A 32 g toy quadcopter lands on four of these, sometimes after a fall of 1.5 m, and its belly, which hangs 1.6 mm below the pods' end faces, must stay off the floor. Measured from the pod's axis and end face, the pod is 8.5 mm across with a 3.4 mm round rib centred 4.1 mm inboard; a spigot 5.4 mm across stands 1.4 mm proud, with a key 1.2 mm wide that reaches 4.2 mm inboard, and a pilot hole takes a 1.2 x 5 mm screw with a 2.3 mm head, whose tip may go 2.8 mm behind the face. The craft's height allows 8 mm below that face, and 400,000 pieces are needed a year.

A height of 4.6 mm lifts the belly 3.0 mm off the floor. The foot is a small solid ABS injection moulding with a straight draw. It starts with the pod's own outline, rib included, and tapers from 8.5 to 6.5 mm, with the sole's edge rounded 0.45 mm.

The socket copies the spigot and key with at least 0.1 mm of play all round, so the foot goes on one way only and can't turn when it lands sideways. That leaves the screw to hold it on, not to locate it. At the spigot's end there is 0.1 mm of play too: the socket is 1.5 mm deep for a spigot of 1.4 mm. In a socket only 1.4 mm deep, a spigot moulded 0.05 mm too long would keep the foot that far off the pod's face.

The screw's seat is 2.6 mm from the pod's face. This leaves 1.1 mm of plastic under the head, the 0.1 mm of play and 3.8 mm of screw in the pod, about 2.8 mm of it full thread and the rest its point, with the tip 2.4 mm behind the face. The recess is 2 mm deep, so the 1 mm head stays 1 mm clear of the floor.

The part in CadQuery (millimetres):

```python
"""Foot, drawn sole up: z = 0 is the pod's end face, +Z points to the floor, and inboard is -X."""

import math
import cadquery as cq

CLEAR_D = 1.4
PLAY = 0.1
POD_END_D = 8.5
CHANNEL_X, CHANNEL_D, CHANNEL_BLEND = -4.1, 3.4, 1.2
FOOT_SPIGOT_D, FOOT_SPIGOT_H, FOOT_KEY_W, FOOT_KEY_X = 5.4, 1.4, 1.2, -4.2
FOOT_H, FOOT_TOP_D, FOOT_RECESS_D, FOOT_SEAT = 4.6, 6.5, 4.6, 2.6
FOOT_LUG_X, FOOT_LUG_D = -3.8, 2.3


def keyhole(z, d, lug_d, lug_x):
    """A level section of a pod or a foot, blended into the round rib on its inner side."""
    lug, to_pod, to_lug = cq.Vector(lug_x, 0), d / 2 + CHANNEL_BLEND, lug_d / 2 + CHANNEL_BLEND
    x = (to_pod ** 2 - to_lug ** 2 + lug_x ** 2) / (2 * lug_x)
    centres = [cq.Vector(x, side * math.sqrt(to_pod ** 2 - x ** 2)) for side in (1, -1)]
    on_pod = [centre * (d / 2 / to_pod) for centre in centres]
    on_lug = [lug + (centre - lug) * (lug_d / 2 / to_lug) for centre in centres]
    return (
        cq.Workplane("XY", origin=(0, 0, z))
        .moveTo(on_pod[1].x, on_pod[1].y)
        .threePointArc((d / 2, 0), on_pod[0])
        .tangentArcPoint(on_lug[0], relative=False)
        .threePointArc((lug_x - lug_d / 2, 0), on_lug[1])
        .tangentArcPoint(on_pod[1], relative=False)
        .close()
        .val()
    )


def foot_spigot(more):
    """Spigot and key on a pod's end, or with play their socket in the foot."""
    height = FOOT_SPIGOT_H + more  # play at the spigot's end too, so that the foot seats on the pod's face
    key = (
        cq.Workplane("XY")
        .moveTo(FOOT_KEY_X / 2, 0)
        .slot2D(2 * more - FOOT_KEY_X, FOOT_KEY_W + 2 * more)
        .extrude(height, taper=2)
    )
    spigot = cq.Workplane("XY").circle(FOOT_SPIGOT_D / 2 + more).extrude(height, taper=2)
    return spigot.union(key)


body = cq.Solid.makeLoft(
    [keyhole(0, POD_END_D, CHANNEL_D, CHANNEL_X), keyhole(FOOT_H, FOOT_TOP_D, FOOT_LUG_D, FOOT_LUG_X)],
    True,
)
recess = cq.Solid.makeCone(
    FOOT_RECESS_D / 2 - 0.1, FOOT_RECESS_D / 2, FOOT_H - FOOT_SEAT, pnt=cq.Vector(0, 0, FOOT_SEAT)
)

foot = (
    cq.Workplane(obj=body)
    .faces(">Z")
    .edges()
    .fillet(0.45)
    .cut(foot_spigot(PLAY))
    .cut(cq.Workplane(obj=recess))
    .cut(cq.Workplane("XY").circle(CLEAR_D / 2).extrude(FOOT_H))
)

result = foot
```
